Two cranks with push rods work in front of a humanoid's right shin. They need a guard that keeps fingers out and looks like a shin.

Datum: middle of the knee axis; x forward, y left, z up.

- The shin's flat front is at x = 18, a 5 mm wall. It has 3.4 mm holes at y = -5, z = -192 and at y = 25, z = -107, reached from inside the shin before its rear cover goes on.
- Rod joints sweep out to y = ±31 at x = 36 to 44. Screw heads sweep to y = ±28 and as far forward as x = 51.
- Both rods are 7 mm thick, run down to the foot and leave at the bottom, where their sides sweep out to y = ±25.
- The thigh's knee parts turn within 47 mm of the knee axis.
- It meets knocks and falls, but carries no working load.
- 4,000 a year, one per robot.

A deep bowl with no load to carry is moulded in PC-ABS with 2 mm walls, and painted.

The moving joints set its size. The rim is 71.6 mm wide, and level with the rod joints the inside is still about 32 mm from the middle, 1 mm clear of them. The front bulges to x = 58, which leaves 1 to 2 mm at the outer edges of the screw heads.

The sides lean in by 0.4 mm over the first 19 mm, about 1.2°, so the bowl leaves the mould along x. The top is cut to a 48 mm radius about the knee and clears the turning thigh by 1 mm. The bottom is open for the rods, at z = -210 on the rim, and its edge rises toward the front, so neither end needs a slide.

The lower rod sets where the cover ends. At full ankle roll with the toes up, it would come within 0.1 mm of an edge 8 mm lower, and the screw holes alone have 0.25 mm of play, so it could rub. Here the bowl is wider, which leaves the rod over 1 mm.

The cover alone doesn't keep fingers out at the bottom. A finger fits through a gap of 25 to 33 mm between the rods and reaches the lower crank's joint, which swings down to about 34 mm above the edge. So a folded rubber boot is asked of the leg's designer, as a piece of its own, and the robot must not run without it. The boot closes against the shin and round each 7 mm rod, gives 10 mm to the side and lets the rods slide through it, as they move up and down by up to 37 mm. Its lip is bonded round the outside of the cover's lower edge, on a band 8 mm high that stays unpainted. Behind each rod it has a slit with overlapping edges, so it goes on from the front with the cover.

Two blind posts stand over the shin's holes. Tapping screws of 2.9 × 13 mm come through the wall from behind and bite 8 mm, so none shows.

CAD program (build123d, mm):

```python
"""Right shin cover."""

import math
from bisect import bisect
from collections import namedtuple
from functools import cache
from build123d import *

X = Vector(1, 0, 0)
COVER_WALL = 2
TAPPING, TAPPING_PILOT = 2.9, 2.3
Screws = namedtuple("Screws", "d length spots way grip")


def polar(radius, angle):
    return radius * math.cos(math.radians(angle)), radius * math.sin(math.radians(angle))


def both_sides(half):
    """A symmetric outline from its right half."""
    return [*half, *((-p[0], *p[1:]) for p in reversed(half) if p[0])]


SHIN_FRONT = 18
SHIN_COVER_RIM = both_sides([(0, -240), (17, -240), (26, -228), (31, -195), (35, -165), (36, -130), (35, -85), (33, -58), (29, -34), (24, -10), (12, -8), (0, -8)])
SHIN_COVER = [(SHIN_FRONT, -35.8, 35.8, -240, -8), (37, -35.4, 35.4, -237, -9), (48, -34.6, 34.6, -230, -10), (54, -31, 31, -215, -12), (58, -12, 12, -195, -22)]
SHIN_COVER_END, SHIN_COVER_RELIEF = -210, 96  # a rubber boot, bonded round the lower edge, closes the way out for the rods
SHIN_SEAT_WALL = 5
SHIN_COVER_SCREWS = Screws(TAPPING, 13, [Vector(SHIN_FRONT - SHIN_SEAT_WALL, y, z) for y, z in ((5, -192), (-25, -107))], X, SHIN_SEAT_WALL)


def spot(axis, along, u, v):
    """A point from its place along an axis and the two other coordinates, in the order x, y, z."""
    return Vector({"x": (along, u, v), "y": (u, along, v), "z": (u, v, along)}[axis])


def rod(at, way, d, length, taper=0):
    """A cylinder from a point along a direction; with taper, a cone that widens by that angle."""
    plane = Plane(at, z_dir=way)
    if taper:
        return Solid.make_cone(d / 2, d / 2 + length * math.tan(math.radians(taper)), length, plane)
    return Solid.make_cylinder(d / 2, length, plane)


def disc(axis, start, end, d, u=0, v=0):
    return rod(spot(axis, min(start, end), u, v), spot(axis, 1, 0, 0), d, abs(end - start))


def outline(axis, along, corners):
    """A closed wire through corners (u, v) or (u, v, radius)."""
    points, edges, ends = [spot(axis, along, *c[:2]) for c in corners], [], []
    for k, (corner, p) in enumerate(zip(corners, points)):
        if len(corner) < 3 or not corner[2]:
            ends.append((p, None, p))
            continue
        back, on = (points[k - 1] - p).normalized(), (points[(k + 1) % len(points)] - p).normalized()
        half = math.radians(back.get_angle(on)) / 2
        leg = corner[2] / math.tan(half)
        ends.append((p + back * leg, p + (back + on).normalized() * corner[2] * (1 / math.sin(half) - 1), p + on * leg))
    for (first, middle, last), following in zip(ends, ends[1:] + ends[:1]):
        if middle is not None:
            edges.append(Edge.make_three_point_arc(first, middle, last))
        if (following[0] - last).length > 1e-6:
            edges.append(Edge.make_line(last, following[0]))
    return Wire(edges)


def prism(axis, start, end, corners):
    return Solid.extrude(Face(outline(axis, start, corners)), spot(axis, end - start, 0, 0))


def smooth(points):
    return Wire([Edge.make_bspline(points, list(range(len(points) + 1)), 3, periodic=True)])


def even(rows, count):
    """Rows at even steps, on curves that pass through the given ones and never overshoot them."""
    steps = [math.hypot(b[0] - a[0], max(abs(v - u) for u, v in zip(a[1:5], b[1:5]))) for a, b in zip(rows, rows[1:])]
    rates = [[(v - u) / h for u, v in zip(a, b)] for a, b, h in zip(rows, rows[1:], steps)]
    slopes = [rates[0], *([2 * p * q / (p + q) if p * q > 0 else 0 for p, q in zip(a, b)] for a, b in zip(rates, rates[1:])), rates[-1]]
    out = []
    for i in range(count):
        s, k = i * sum(steps) / (count - 1), 0
        while k < len(steps) - 1 and s > steps[k]:
            s, k = s - steps[k], k + 1
        t, h = s / steps[k], steps[k]
        out.append([(1 + 2 * t) * (1 - t) ** 2 * a + t * (1 - t) ** 2 * h * p + t * t * (3 - 2 * t) * b + t * t * (t - 1) * h * q
                    for a, b, p, q in zip(rows[k], rows[k + 1], slopes[k], slopes[k + 1])])
    return out


def thinned(levels, height, wall):
    """The sides of a cover's room at a height over its rim: a ball of the wall's radius just fits between room and outside."""
    heights, found = [abs(level[0] - levels[0][0]) for level in levels], []
    for inward, upward in (polar(wall, angle) for angle in range(91)):
        k = min(bisect(heights, height + upward), len(levels) - 1)
        t = (height + upward - heights[k - 1]) / (heights[k] - heights[k - 1])
        found.append([way * (a + t * (b - a)) + inward for a, b, way in zip(levels[k - 1][1:], levels[k][1:], (1, -1, 1, -1))])
    return [way * max(column) for column, way in zip(zip(*found), (1, -1, 1, -1))]


def cushion(axis, rim, levels, wall=0, count=14):
    """A cover's body: the smooth outline that the points of rim steer, fitted at each level into (along, u0, u1, v0, v1). With wall: the room inside it."""
    base, up = levels[0][0], math.copysign(1, levels[-1][0] - levels[0][0])
    steered = [[(rim[k - 1][i] + 4 * p[i] + rim[(k + 1) % len(rim)][i]) / 6 for k, p in enumerate(rim)] for i in (0, 1)]
    shares = [[(p[i] - min(steered[i])) / (max(steered[i]) - min(steered[i])) for i in (0, 1)] for p in rim]
    wires, fine = [], even(levels, 300)
    for k, (along, u0, u1, v0, v1) in enumerate(even(levels, count)):
        if wall:
            height = abs(along - base) * (1 - wall / abs(levels[-1][0] - base))
            along, (u0, u1, v0, v1) = base + up * (height if k else -0.1), thinned(fine, height, wall)
        wires.append(smooth([spot(axis, along, u0 + u * (u1 - u0), v0 + v * (v1 - v0)) for u, v in shares]))
    return Solid.make_loft(wires)


def cut(*tools):
    add(list(tools), mode=Mode.SUBTRACT, clean=False)


def posts(screws, depth=60):
    """Blind bosses in a moulded cover, for tapping screws from behind."""
    return [rod(p + screws.way * screws.grip, screws.way, 2 * TAPPING, depth, 0.55) for p in screws.spots]


def pilots(screws):
    return [rod(p + screws.way * screws.grip, screws.way, TAPPING_PILOT, screws.length - screws.grip + 1, -0.6) for p in screws.spots]


def shin_cover_reliefs():
    return [disc("y", -90, 90, SHIN_COVER_RELIEF), prism("y", -90, 90, [(0, SHIN_COVER_END - 3), (90, SHIN_COVER_END + 12), (90, -280), (0, -280)])]


@cache
def make_left_shin_cover():
    with BuildPart() as cover:
        add(cushion("x", SHIN_COVER_RIM, SHIN_COVER))
        cut(cushion("x", SHIN_COVER_RIM, SHIN_COVER, COVER_WALL).cut(*posts(SHIN_COVER_SCREWS)))
        cut(*shin_cover_reliefs(), *pilots(SHIN_COVER_SCREWS))
    return cover.part


piece = make_left_shin_cover()

with BuildPart() as part:
    mirror(piece, about=Plane.XZ)

result = part.part
```
